One piece must join motor and vacuum pump stage in line round their coupling, keep the shafts aligned and keep out a 12 mm test finger. Along the shaft from the motor's face, the IEC 90 B14 motor (140 mm flange, 95 mm spigot 3 mm high, four M8 on 115 mm) meets it at 0 and the stage at 106 mm, with a 48 mm spigot 4 mm high and four M8 on 66 mm, both sets at 45°; the coupling's set screws need a key from the side at 38 and 80 mm. Two posts with M12 studs 20 mm long stand 71 mm above the axis, 17 mm toward the tank, at 65 and 93 mm, the first lifting the whole 46 kg pump, and a foot bracket takes two M8 screws in the motor-side face, 85 mm below the axis and 40 mm apart; yearly need, 1,500.

Alignment comes first, so the 95 mm and 48 mm spigot seats are bored in one set-up. The body is gravity die cast in aluminium, with 2° draft inside and out.

- **Barrel.** Its 5 mm wall runs between the two screw circles. At the stage end its inside radius is 41.6 mm, just past the inner screws' 15 mm washers, which reach 40.5 mm. At the flange its outside stays within 50 mm, where the motor screws' washers begin.
- **Ends.** The motor flange is 11 mm thick under its screws and the stage-end floor 9 mm, on machined seats.
- **Side holes.** Four of 10 mm, two on each side, face the set screws. They pass a key, but not the test finger.
- **Rib.** 30 mm wide at the motor's face, it narrows with its draft to 25 and 23 mm under the posts, which it carries in threads 23 mm deep. Lifting loads the thread with 451 N / (π × 12 × 15 mm²) = 0.8 MPa.
- **Lug.** The flange reaches down to 99 mm below the axis to take the foot bracket.

The part in CadQuery (millimetres):

```python
"""Bell, standing on its motor end: z runs along the shaft from the motor's face, y points up in the pump and -x toward the tank."""

from math import cos, radians, sin, sqrt
import cadquery as cq


def polar(r, angle, about=(0, 0)):
    return about[0] + r * cos(radians(angle)), about[1] + r * sin(radians(angle))


M8 = (8, 1.25)
M12 = (12, 1.75)
DIE_DRAFT = 2
DIE_STOCK = 1.5
BLEND = 3
DIAGONALS = (45, 135, 225, 315)
SHROUD_H = 215
SHEET = 1.5
STAGE_Y = 158
STAGE_L = 90
END = STAGE_L / 2
HUB_H = 36
SPIGOT_D = 48
LOBES = [polar(33, a) for a in DIAGONALS]
MOTOR_Y, MOTOR_SHAFT_L, FLANGE_D, MOTOR_SPIGOT = 345, 50, 140, 95  # IEC 90 B14 flange
MOTOR_BOLTS = [polar(115 / 2, a) for a in DIAGONALS]
COUPLING_L = 26
JAW_GAP = 14
HUB_DEPTH = 24
SHAFT_GAP = JAW_GAP + 2 * (COUPLING_L - HUB_DEPTH)
BELL_L, BELL_R, BELL_WALL, BELL_FLANGE, BELL_FLOOR = MOTOR_Y - STAGE_Y - END - HUB_H, 50, 5, 11, 9
POST_X = -17
POST_YS = (252, 280)
POST_L = 35
RIB_TOP, RIB_START = SHROUD_H / 2 - SHEET - POST_L, 40
BORE_DEPTH = BELL_FLOOR + 1
BELL_POSTS = [(POST_X, MOTOR_Y - y) for y in POST_YS]
POST_DEPTH = 23
BELL_VENTS = [(0, MOTOR_SHAFT_L + z) for z in (-HUB_DEPTH / 2, SHAFT_GAP + HUB_DEPTH / 2)]  # pass a key, but no finger
BRACKET_W = 70
LUG_END = -99
LUG_TAPS = [(x, -85) for x in (-20, 20)]
CORNER_R = 6


def drill(points, d, z0, z1):
    """Upright cylinders between two heights."""
    return cq.Workplane("XY", origin=(0, 0, z0)).pushPoints(points).circle(d / 2).extrude(z1 - z0)


def flange_casting():
    """The round flange with a lug for the foot bracket, all corners rounded."""
    r, side = FLANGE_D / 2, BRACKET_W / 2
    root_x = side + CORNER_R
    root_y = -sqrt((r + CORNER_R) ** 2 - root_x**2)
    rim_x, rim_y = (v * r / (r + CORNER_R) for v in (root_x, root_y))
    return (
        cq.Workplane("XY", origin=(0, 0, -DIE_STOCK))
        .moveTo(side, LUG_END + CORNER_R)
        .lineTo(side, root_y)
        .tangentArcPoint((rim_x, rim_y), relative=False)
        .threePointArc((0, r), (-rim_x, rim_y))
        .tangentArcPoint((-side, root_y), relative=False)
        .lineTo(-side, LUG_END + CORNER_R)
        .tangentArcPoint((-side + CORNER_R, LUG_END), relative=False)
        .lineTo(side - CORNER_R, LUG_END)
        .tangentArcPoint((side, LUG_END + CORNER_R), relative=False)
        .close()
        .extrude(DIE_STOCK + BELL_FLANGE + 1, taper=DIE_DRAFT)
    )


def bell_casting():
    parting = cq.Workplane("XY", origin=(0, 0, -DIE_STOCK))
    barrel = parting.circle(BELL_R).extrude(BELL_L + 2 * DIE_STOCK, taper=DIE_DRAFT)
    root = cq.selectors.BoxSelector(
        (-BELL_R - 1, -BELL_R - 1, BELL_FLANGE + 0.9),
        (BELL_R + 1, BELL_R + 1, BELL_FLANGE + 1.1),
        boundingbox=True,
    )
    # rib for the posts
    rib = (
        cq.Workplane("XY", origin=(POST_X, RIB_TOP + 5.5 - 54 / 2, -DIE_STOCK))
        .placeSketch(cq.Sketch().rect(30, 54).vertices().fillet(6))
        .extrude(BELL_L + 2 * DIE_STOCK, taper=DIE_DRAFT)
    )
    cavity = (
        cq.Workplane("XY", origin=(0, 0, -DIE_STOCK))
        .circle(BELL_R - BELL_WALL)
        .extrude(DIE_STOCK + BELL_L - BORE_DEPTH, taper=DIE_DRAFT)
        .faces(">Z")
        .edges()
        .fillet(BLEND)
    )
    return flange_casting().union(barrel).edges(root).fillet(BLEND).union(rib).cut(cavity)


# Face both ends and the seat of the posts
bell = (
    bell_casting()
    .intersect(cq.Workplane("XY").box(500, 500, BELL_L, centered=(True, True, False)))
    .cut(cq.Workplane("XY", origin=(0, RIB_TOP, RIB_START)).box(500, 100, 500, centered=(True, False, False)))
)

# Motor recess and spigot bore
bell = bell.cut(drill([(0, 0)], MOTOR_SPIGOT, 0, 4))
bell = bell.cut(drill([(0, 0)], SPIGOT_D, BELL_L - BORE_DEPTH, BELL_L))

# Bolt seats and bolt holes
bell = bell.cut(drill(MOTOR_BOLTS, 16, BELL_FLANGE, BELL_FLANGE + 5))
bell = bell.cut(drill(LOBES, 16, BELL_L - BELL_FLOOR - 5, BELL_L - BELL_FLOOR))
bell = bell.cut(drill(LOBES, 9, BELL_L - BORE_DEPTH, BELL_L))
bell = bell.cut(drill(MOTOR_BOLTS, 9, 0, BELL_FLANGE))

# Tapped holes for the posts
for d, depth in ((M12[0], POST_DEPTH), (M12[0] - M12[1], POST_DEPTH + 2 * M12[1])):
    bell = bell.cut(
        cq.Workplane("XZ", origin=(0, RIB_TOP, 0)).pushPoints(BELL_POSTS).circle(d / 2).extrude(depth)
    )

# Vents through both walls
bell = bell.cut(cq.Workplane("YZ").pushPoints(BELL_VENTS).circle(10 / 2).extrude(BELL_R, both=True))

# Tapped holes through the lug
bell = bell.cut(drill(LUG_TAPS, M8[0], 0, BELL_FLANGE + 4))

result = bell
```
